Please design the top of the hip's fork, which hangs the leg from the yaw gear; 20 a year. Datum: yaw axis at the gear's output face; x outward, y rearward, z up, mm.

The output has eight M8 threads on a 42 circle, and a 16 bore whose bearing's outer ring, 2.1 deep inside, must be kept in. The head of the input shaft's screw, 9.5 across, spins in that bore and reaches z −0.65. On its fixed case a read head and two screws stand 0.4 below the output face, at radius 35.7 to 49.7, within ±24° of x. The plate turns ±30°.

The driven roll plate bears at y −73.1, the idler plate at y 52. Both have M5 holes at x ±10 and ±21, and 5 mm pins at x ±31, all at z −5. Roll torque peaks at 117 Nm. The roll motor's top reaches z −10.2 when its belt is tensioned.

The roll motor leaves 10.2 mm under the gear, so the plate is 10 mm thick and milled from 7075, then anodised. It is 72 mm wide and 125.1 mm long, from one fork plate to the other.

A spigot of 15.96 mm, 2 mm high, centres it in the gear's bore and keeps the bearing's ring in, with 0.1 mm of play. A 12 mm bore through spigot and plate clears the spinning screw head. The M8 heads are sunk 4.6 mm into the underside, clear of the motor.

The pins alone can take the roll torque. They stand 62 mm apart, so each sees 117 Nm / 62 mm = 1.9 kN, which is 96 MPa in a 5 mm pin. Both holes of the driven side are therefore held within 0.01 mm of their place, which is a position tolerance of 0.02 mm.

On the outer side the top face is relieved by 2 mm along an arc, where the read head and its screws pass as the hip turns. The relief ends short of the threads in the end faces. The underside has a pocket of 36 by 24 mm, 5 mm deep.

CAD program (CadQuery, mm):

```python
"""Yaw plate. The top of the hip's fork.
x = y = 0 is the yaw axis; z = 0 is the hip's roll axis, 103.9 below the gear's output face."""

import math
import cadquery as cq

ROLL_Z = 544  # hip roll and pitch axes above the floor
PELVIS_Z = 685  # seat of the yaw gears
PITCH = {2.5: 0.45, 3: 0.5, 4: 0.7, 5: 0.8, 6: 1, 8: 1.25, 10: 1.5}
CLEARANCE = {2.5: 2.9, 2.9: 3.4, 3: 3.4, 4: 4.5, 5: 5.5, 6: 6.6, 8: 9, 10: 10.5}
COUNTERBORE = {2.9: 6.5, 3: 6, 4: 8, 5: 9, 6: 11, 8: 14.5}
BEARINGS = {"688": (8, 16, 5), "6900": (10, 22, 6), "6000": (10, 26, 8), "7000": (10, 26, 8), "6001": (12, 28, 8)}  # bore, outside, width
LEAD_IN = 0.4
PLAY = 0.04  # of a pilot in its bore, on the diameter


def polar(r, angle):
    return (r * math.cos(math.radians(angle)), r * math.sin(math.radians(angle)))


def circle(d, count, start=0):
    return [polar(d / 2, start + 360 * k / count) for k in range(count)]


PLATE = 10  # every wall that carries a motor or a gear

GEAR_LENGTH = 37.1
OUT_CIRCLE, OUT_M = 42, 8
SPIGOT = 2
OUT_SCREWS = 8
CHEEK_Y = -36
IDLER_Y = 52
FORK_W = 72
HEAD_SWEEP = (39.5, 13, 96, 2)  # the yaw plate is relieved where it passes the read head, short of the fork's screws: radius, width, arc, depth
YAW_Z = PELVIS_Z - GEAR_LENGTH - ROLL_Z  # top of the yaw plate, in the hip's frame
ROLL_Y = CHEEK_Y - GEAR_LENGTH

FORK_ROW, FORK_PINS = (-21, -10, 10, 21), (-31, 31)  # the pins alone take the roll gear's peak torque, at 96 MPa
FORK_M, FORK_REACH = 5, 10  # the screws' length past the parting face
PIN_D, PIN_LENGTH = 5, 20

plate = (
    cq.Workplane("XY", origin=(0, (ROLL_Y + IDLER_Y) / 2, YAW_Z - PLATE))
    .box(FORK_W, IDLER_Y - ROLL_Y, PLATE, centered=(True, True, False))
)

# Centres a link in a gear's output flange, and holds the input shaft's far bearing in.
spigot = (
    cq.Workplane("XY", origin=(0, 0, YAW_Z))
    .circle((BEARINGS["688"][1] - PLAY) / 2)
    .extrude(SPIGOT)
    .faces(">Z")
    .chamfer(LEAD_IN)
)
plate = (
    plate.union(spigot)
    .faces(">Z")
    .workplane(origin=(0, 0, 0))
    .hole(12)
    .faces("<Z")
    .workplane(origin=(0, 0, 0))
    .pushPoints(circle(OUT_CIRCLE, OUT_SCREWS, 180 / OUT_SCREWS))
    .cboreHole(CLEARANCE[OUT_M], COUNTERBORE[OUT_M], 4.6)
)

r, wide, arc, deep = HEAD_SWEEP
x, y = polar(r, arc / 2)
inner = r - wide / 2
end_x, end_y = polar(inner, arc / 2)
relief = (
    cq.Workplane("XY", origin=(0, 0, YAW_Z))
    .moveTo(x + FORK_W / 2, -y - wide / 2)
    .lineTo(x, -y - wide / 2)
    .threePointArc((x - wide / 2, -y), (end_x, -end_y))
    .threePointArc((inner, 0), (end_x, end_y))
    .threePointArc((x - wide / 2, y), (x, y + wide / 2))
    .lineTo(x + FORK_W / 2, y + wide / 2)
    .close()
    .extrude(-deep)
)
pocket = (
    cq.Workplane("XY", origin=(0, -42, YAW_Z - PLATE))
    .rect(36, 24)
    .extrude(5)
    .edges("|Z")
    .fillet(7)
)
plate = plate.cut(relief).cut(pocket)

# Tapped holes are at the major diameter, tapped 1.5 pitches past the screw's tip and drilled 2 further.
pitch = PITCH[FORK_M]
thread = math.ceil(2 * (FORK_REACH + 1.5 * pitch)) / 2
for face_y, inward in ((ROLL_Y, -1), (IDLER_Y, 1)):
    face = cq.Workplane("XZ", origin=(0, face_y, YAW_Z - PLATE / 2))
    for row, d, depth in (
        (FORK_ROW, FORK_M, thread),
        (FORK_ROW, FORK_M - pitch, thread + 2 * pitch),
        (FORK_PINS, PIN_D, PIN_LENGTH / 2 + 1.5),
        (FORK_PINS, PIN_D - 0.2, PIN_LENGTH / 2 + 2),
    ):
        drills = face.pushPoints([(at, 0) for at in row]).circle(d / 2).extrude(inward * depth)
        plate = plate.cut(drills)

result = plate
```
